A drone stands on four feet that also hold its batteries. Design the upper half of one, with the node's vertical axis and the foot's top face as datums. Four packs of 74 × 74 × 165 mm, 7.2 kg together, their upright rear edges bevelled by 7 mm, lie two by two, the upper pair in this part and the lower pair in the one below. They slide in from the hub side, where their plugs are. Eight 6.3 mm leads rise from the plugs to holes 32 mm wide on the diagonals, 58 mm from the axis. Toward the hub runs a frame tube with clamps 44 mm wide; its bolts reach 35 mm below the top face and its end comes within 17.5 mm of the axis. On the other three sides propellers sweep to 136 mm from the axis. An emergency landing brings about 370 J to each foot. It gets wet; 48 are made a year.

A foot that holds packs and takes a hard landing should be soft and light, so it is a block of expanded polypropylene foam, routed to shape. At 220 mm square it stays 26 mm from the propellers; its height is 170 mm.

The bay is 148.5 mm wide and 74.25 mm high, which leaves 0.5 mm across the pair of packs. It stops 18 mm short of the far face and is open toward the hub.

A shaft of 24 × 132 mm lets the leads climb from the plugs. A well 60 mm deep gives them room to spread to their holes, with 35.75 mm of foam left between it and the packs. The channel for the tube is 49 mm wide and 40 mm deep, so bolts clear by 5 mm. Pocket corners have 10 mm radii for the cutter. How the foam crushes at 370 J remains to be tested.

The part in build123d (millimetres):

```python
"""Foot upper. The battery leads come down through its well and shaft.
z = 0 is the underside, which meets the lower half; the top face lies at z = 170. The node's axis is Z, and the hub lies toward -x."""

from build123d import *

FOOT_W = 220
FOOT_CORNER = 14
FOOT_EDGE = 8
FOOT_UPPER_H = 170
PACK_W = 74
BAY_HALF, BAY_BACK, POCKET_R = PACK_W + 0.25, 92, 10        # the four packs slide in from the side that faces the hub
WELL_HALF, WELL_DEPTH, SHAFT_X, SHAFT_W = 66, 60, -84, 24   # the way of the battery leads
CHANNEL_W, CHANNEL_END, CHANNEL_DEPTH = 49, 14, 40
CUT = Mode.SUBTRACT


def slab(length, width, z0, z1, r=0, at=((0, 0),), mode=Mode.ADD, plane=Plane.XY):
    with BuildSketch(plane.offset(min(z0, z1))) as outline:
        with Locations(*at):
            RectangleRounded(length, width, r) if r else Rectangle(length, width)
    extrude(outline.sketch, amount=abs(z1 - z0), mode=mode)


def foot_block(height):
    slab(FOOT_W, FOOT_W, 0, height, FOOT_CORNER)


def open_pocket(end, width):
    """Length, width and middle of a pocket that runs out at the foot's inner side."""
    length = FOOT_W / 2 + 2 * POCKET_R + end
    return length, width, (end - length / 2, 0)


BAY, CHANNEL = open_pocket(BAY_BACK, 2 * BAY_HALF), open_pocket(-CHANNEL_END, CHANNEL_W)
SHAFT = (SHAFT_W, 2 * WELL_HALF, (SHAFT_X, 0))
WELL_L = WELL_HALF - SHAFT_X + SHAFT_W / 2
WELL = (WELL_L, 2 * WELL_HALF, (WELL_HALF - WELL_L / 2, 0))


def foam_pocket(pocket, z0, z1):
    length, width, middle = pocket
    slab(length, width, z0, z1, POCKET_R, [middle], CUT)


with BuildPart() as part:
    foot_block(FOOT_UPPER_H)
    fillet(part.edges().group_by(Axis.Z)[-1], FOOT_EDGE)
    foam_pocket(BAY, 0, BAY_HALF)
    foam_pocket(SHAFT, 0, FOOT_UPPER_H)
    foam_pocket(WELL, FOOT_UPPER_H - WELL_DEPTH, FOOT_UPPER_H)
    foam_pocket(CHANNEL, FOOT_UPPER_H - CHANNEL_DEPTH, FOOT_UPPER_H)

result = part.part
```
